A backrest slides on two parallel 30 mm steel tubes inside square tubes, 44 mm wide inside; the left pair guides it, and this bush serves the right one, where the spacing may be out by up to 1 mm either way. An inside weld seam may lie in the middle of any wall of the square tube. One bush travels with the round tube on a vertical 8 mm pin, 20 mm from the tube's end, and one stays put on a vertical M6 screw, 20 mm from the square tube's mouth. Each carries up to 1.3 kN up or down and is moved by hand, dry, indoors. A year's need is 120.

The bush has to be snug in height and loose sideways. So it is 43.7 mm high, with 0.3 mm of play, but only 41 mm wide, which lets it drift 1.5 mm to each side. On the screw, the 8 mm cross hole leaves 1 mm each way, just what the spacing needs.

PTFE slides dry without sticking. It creeps under high pressure, but 1,300 N over 30 × 40 mm is only 1.1 MPa. Outside, the flute and the rounded corners leave 19 × 40 mm to bear on the square tube, and 1.7 MPa is still low. The bore is 30.3 mm.

I mill it from square bar, which lets the shop match the outside to each batch of tube, then bore it and drill the cross hole in a jig. That hole lies at mid-length, 20 mm from either end, so one part fits both the pin and the screw. A shallow flute, 1.5 mm deep, runs along the middle of all four sides and clears the weld seam whichever way the tube lies. The thinnest wall left is 3.9 mm.

The corners have a radius of 5 mm. A welded tube with a 3 mm wall may be rounded inside to a radius of up to 4.2 mm; there 3 mm corners would need 0.45 mm of play in height once the bush has drifted 1 mm, and they would have 0.3 mm, so it would bind. Corners rounder than the tube's stay clear of them however far the bush drifts.

The model, in CadQuery:

```python
"""Floating bush. The round tube runs along z, and y points up."""

import cadquery as cq

SLIDE_BUSH, FLOATING_BUSH = (43.7, 40, 30.3), 41  # across, long, bore; the right side's are narrower, and float sideways
SEAM_RELIEF = (12, 1.5)
SIDES = (-1, 1)
CROSS_HOLE = 8

across, long, bore = SLIDE_BUSH
radius, depth = SEAM_RELIEF
wide = FLOATING_BUSH

reliefs = (
    cq.Workplane("XY")
    .pushPoints([place for s in SIDES for place in ((s * (wide / 2 + radius - depth), 0), (0, s * (across / 2 + radius - depth)))])
    .circle(radius)
    .extrude(long)
)
cross_hole = cq.Workplane("XZ", origin=(0, 0, long / 2)).circle(CROSS_HOLE / 2).extrude(across / 2, both=True)

result = (
    cq.Workplane("XY")
    .box(wide, across, long, centered=(True, True, False))
    .edges("|Z")
    .fillet(5)  # clears the square tube's inside corners, up to R4.2
    .cut(reliefs)
    .cut(cq.Workplane("XY").circle(bore / 2).extrude(long))
    .cut(cross_hole)
)
```
